Inside a potted welding transformer, neighbouring coils are connected in series by their wire tails. Design the connection between two tails; the yearly need is 600.

Origin midway between the tails, which stand upright and parallel:
- Tails: bare copper, 3 mm in x by 3.5 mm in y, at (-49.8, 7.35) and (49.8, -7.35).
- Current: 135 A at half duty, the same as in the wire.
- Similar connections at the same height join the tails at (-49.8, 16.2) and (49.8, 11.3), and those at (-49.8, -11.3) and (49.8, -16.2). They differ from this one by about 80 V, and epoxy fills the gap. Keep 1 mm.
- The joint must stand the heat of the windings, over 100 °C, for life. It can't be reached after potting.

The strap should be no worse a conductor than the wire, whose section is 3 x 3.5 = 10.5 mm². A copper strip 7.5 mm wide and 1.5 mm thick has 11.25 mm², so it runs at 12 A/mm².

The neighbour's tail is only 8.85 mm away, and that limits the width. At 7.5 mm, about 1.1 mm of epoxy remains between two straps, for 80 V.

It is a flat laser-cut piece that lies on the slant between the two tails, with round ends. Each tail passes through a slot 3.2 x 3.7 mm, which leaves 0.1 mm all round for braze. Brazing suits a joint that runs hot and is then buried. The strip runs on 6 mm past each tail's centre, so the slot is closed and the braze can grip all four sides of the wire.

CAD program (build123d, mm):

```python
"""Series link."""

from math import atan2, degrees, hypot
from build123d import *

STRIP_T, STRIP_W, ENAMEL, COIL_R, COIL_TURNS = 3, 3.5, 0.1, 29, 7  # six coils of two discs, 84 turns in all
COIL_PITCH = STRIP_T + 2 * ENAMEL
TAIL_X = COIL_R + (COIL_TURNS - 0.5) * COIL_PITCH
TAPE_T = 0.25
BARRIER_T = 0.25
LOOP_T = 10
COIL_Y = (STRIP_W + BARRIER_T) / 2 + ENAMEL  # a disc from the middle of its coil
COIL_HALF = COIL_Y + STRIP_W / 2 + ENAMEL + TAPE_T
COIL_OFF = LOOP_T / 2 + BARRIER_T + COIL_HALF  # every coil lies against a cooled loop
LINK_T = 1.5
LINK_W = 7.5
LINK_END = 6
LINK_PLAY = 0.2


def link_outline(apart):
    """From the right tail of one coil to the left tail of the next, which lies that far on."""
    with BuildSketch() as outline:
        rise = apart / 2 - COIL_Y
        SlotOverall(2 * (hypot(TAIL_X, rise) + LINK_END), LINK_W, rotation=-degrees(atan2(rise, TAIL_X)))
        with Locations((-TAIL_X, rise), (TAIL_X, -rise)):
            Rectangle(STRIP_T + LINK_PLAY, STRIP_W + LINK_PLAY, mode=Mode.SUBTRACT)
    return outline.sketch


apart = 2 * COIL_OFF

with BuildPart() as strap:
    extrude(link_outline(apart), amount=LINK_T)

result = strap.part
```
